Air enters and leaves a machine cabinet through 180 mm round openings in two steel panels, and behind each opening a carrier is needed that can hold an axial fan off the panel; 40 a year. The fan has a 178 bore, a 205 square flange and four M3 holes on a 190 square, all centred on the opening, and weighs 1.1 kg. Side flanges of the panel leave 343.8 mm of clear width, and a finger guard with its nuts sits between fan and panel. Only one carrier per cabinet gets a fan, but both must fit it, and hands may touch the opening's edges.

A U-shaped sheet does this with two bends. The web is 300 x 300, so the 205 fan sits well clear of both flanges, and about 22 mm is left to the panel's flanges on each side. The flanges leave 45.5 between web and panel, which is room enough for the guard and its nuts. Their free edges are welded to the panel.

The opening is 180 square, so it covers no part of the fan's 178 bore. Its corners have a 2 mm radius and stay clear of the four 3.4 holes. Its edges are broken by 0.4 for hands.

DC01 sheet of 1.52 carries 1.1 kg easily. Both carriers are drilled alike, so there is one piece to cut.

The two unbent ends stay open. Some air can slip back through them, and how much is to be tested.

The model, in CadQuery:

```python
"""Fan duct."""

import cadquery as cq

EDGE_BREAK = 0.4  # chamfer on cut edges that a hand meets
SHEET = 1.52
CLEAR = {3: 3.4, 4: 4.5, 5: 5.5, 6: 6.6, 8: 9, 10: 11, 16: 17.5}  # ISO 273 clearance holes

FAN_OPENING = 180
FAN_DUCT = 300
FAN_DUCT_DEPTH = 47
FAN_HOLES = 190


def tray(w, h, t, depth):
    """A sheet with its outer face on z = 0 and flanges bent up at its x sides, to an inner radius of t."""
    bend = 2 * t
    outer = (
        cq.Workplane("XY")
        .box(w, h, depth, centered=(True, True, False))
        .faces("<Z").edges("|Y").fillet(bend)
    )
    inner = (
        cq.Workplane("XY", origin=(0, 0, t))
        .box(w - 2 * t, h, depth, centered=(True, True, False))
        .faces("<Z").edges("|Y").fillet(t)
    )
    return outer.cut(inner)


def make_fan_duct():
    opening = (
        cq.Workplane("XY")
        .rect(FAN_OPENING, FAN_OPENING)
        .extrude(SHEET)
        .edges("|Z").fillet(2)
    )
    holes = (
        cq.Workplane("XY")
        .rarray(FAN_HOLES, FAN_HOLES, 2, 2)
        .circle(CLEAR[3] / 2)
        .extrude(SHEET)
    )
    reach = FAN_OPENING / 2 + 1
    rim = cq.selectors.BoxSelector((-reach, -reach, -1), (reach, reach, SHEET + 1))
    return (
        tray(FAN_DUCT, FAN_DUCT, SHEET, FAN_DUCT_DEPTH)
        .cut(opening)
        .edges(rim).edges("not |Z").chamfer(EDGE_BREAK)
        .cut(holes)
    )


result = make_fan_duct()
```
